- Job: close the top of a hollow corner block in a spraying drone's frame, and carry an antenna.
- Datum: the antenna's axis on the block's top face; x points out along the arm.
- Block outline: 64 mm wide from x = 42 to x = -35, then out to (-37, ±34) and in to (-51, ±20), where it meets two frame rails.
- M4 threads in the block at (37, ±26) and (-23, ±26).
- The rails stand 3 mm above the block, and a flat deck sheet laps across rails and lid.
- The arm's hinge root is bolted against the block's end at x = 42 after the lid is on, and stands 2.5 mm above the block.
- Antenna: 40 mm flange, 3 mm thick, with three M3 holes on a 32 mm circle, the first on the x axis. It comes with M3 x 6 screws. A thin coaxial lead with an SMA plug leaves its centre downwards.
- Antenna at most 62 mm tall and 28 g.
- Rain, pesticide, hose washing.
- 1,200 a year.

The step between block and rails sets the thickness: a 3 mm plate brings the top flush, so the deck sheet lies flat across the joint. A flat part with holes suits laser cutting. 5052-H32 resists the spray, and tumbling and anodising finish it.

The outline follows the block, but lies 0.5 mm inside it all round. A lid as large as the block has no gap to the rails' ends or to the hinge root, while the screw holes let it shift by 0.25 mm. Cut slightly large or screwed down off centre, it jams, or keeps the hinge root off its seat on the block. The 0.5 mm takes up that shift and leaves 0.25 mm for the cutting. Four 4.5 mm holes clear the M4 screws. The antenna's screws need threads in the lid itself, as the block is hollow below. An M3 x 6 screw has 3 mm left after the flange, so the holes are tapped M3 right through: six turns at 0.5 mm pitch, enough for a 28 g antenna. The 12 mm centre hole passes the lead with its plug already on, and the 40 mm flange covers it.

The part in build123d (millimetres):

```python
"""Corner lid."""

import math
from collections import namedtuple
from build123d import *

FRAME = 188  # middle to the rails' outer faces
RAIL_W = 20
RAIL_WALL = 2
RAIL_L = 280
CORNER_R = 269
CORNER_END = 42
CORNER_W = 64
TONGUE_TIP = 104
TONGUE_T = 6
LID_T = 3
LID_GAP = 0.5  # to the rails' ends and the hinge root: half for the screws' play, half for the cutting
INNER_PORT, OUTER_PORT, PORT_Y = -23, 37, 26
ANTENNA_PCD, ANTENNA_HOLE = 32, 12
PITCH = {3: 0.5, 4: 0.7, 5: 0.8, 6: 1.0}
CLEAR = {3: 3.4, 4: 4.5, 5: 5.5, 6: 7}
Z = Vector(0, 0, 1)
CUT = Mode.SUBTRACT
BOTH = (1, -1)
Bore = namedtuple("Bore", "at along d depth tapped blind", defaults=(False, False))


def sin(angle):
    return math.sin(math.radians(angle))


def cos(angle):
    return math.cos(math.radians(angle))


def outline(points, r=0):
    """A closed polygon, its corners rounded by r."""
    turning = sum(a[0] * b[1] - a[1] * b[0] for a, b in zip(points, points[1:] + points[:1]))
    with BuildSketch() as s:
        Polygon(*(points if turning > 0 else points[::-1]), align=None)
        if r:
            fillet(s.vertices(), r)
    return s.sketch


def circles(d, *centres):
    with BuildSketch() as s:
        with Locations(*(centres or [(0, 0)])):
            Circle(d / 2)
    return s.sketch


def polar(r, count, start=0):
    return [(r * cos(start + 360 * k / count), r * sin(start + 360 * k / count)) for k in range(count)]


def inset(sketch, by):
    return Sketch([Face(f.outer_wire().offset_2d(-by, kind=Kind.INTERSECTION)) for f in sketch.faces()])


def pad(plane, sketch, start, end, mode=Mode.ADD):
    return extrude(plane.offset(start) * sketch, end - start, dir=plane.z_dir, mode=mode)


def pad_z(sketch, start, end, mode=Mode.ADD):
    return pad(Plane.XY, sketch, start, end, mode)


def drill(bores):
    """Holes; a blind thread has three pitches of core hole under it."""
    tools = []
    for b in bores:
        mouth = Plane(b.at, z_dir=b.along)
        tools.append(Solid.make_cylinder(b.d / 2, b.depth, mouth))
        if b.blind:
            tools.append(Solid.make_cylinder((b.d - PITCH[b.d]) / 2, 3 * PITCH[b.d], mouth.offset(b.depth)))
    add(tools, mode=CUT)


def diagonal(x, y):
    """A point of the frame's plan as the corner block has it: out along the arm, and across."""
    return (x + y) / math.sqrt(2) - CORNER_R, (y - x) / math.sqrt(2)


def about_arm(half):
    return half + [(a, -t) for a, t in reversed(half)]


def corner_plan(tongues):
    end, skin = RAIL_L / 2, FRAME - RAIL_WALL
    tongue = [(end, skin), (TONGUE_TIP + 1, skin), (TONGUE_TIP, skin - 1), (TONGUE_TIP, skin - TONGUE_T), (end - 2, skin - TONGUE_T), (end, skin - TONGUE_T - 2)]
    points = [(FRAME - CORNER_W / math.sqrt(2), FRAME), (end, FRAME), *(tongue if tongues else []), (end, FRAME - RAIL_W)]
    return outline(about_arm([(CORNER_END, CORNER_W / 2), *(diagonal(*q) for q in points)]))


def corner_plate(inner_screw):
    return inset(corner_plan(False), LID_GAP) - circles(CLEAR[4], *[(OUTER_PORT, s * PORT_Y) for s in BOTH]) - circles(CLEAR[inner_screw], *[(INNER_PORT, s * PORT_Y) for s in BOTH])


LID_HOLES = [Bore((x, y, LID_T), -Z, 3, LID_T, True) for x, y in polar(ANTENNA_PCD / 2, 3)]


def lid_plan():
    return corner_plate(4) - circles(ANTENNA_HOLE)


with BuildPart() as p:
    pad_z(lid_plan(), 0, LID_T)
    drill(LID_HOLES)

result = p.part
```
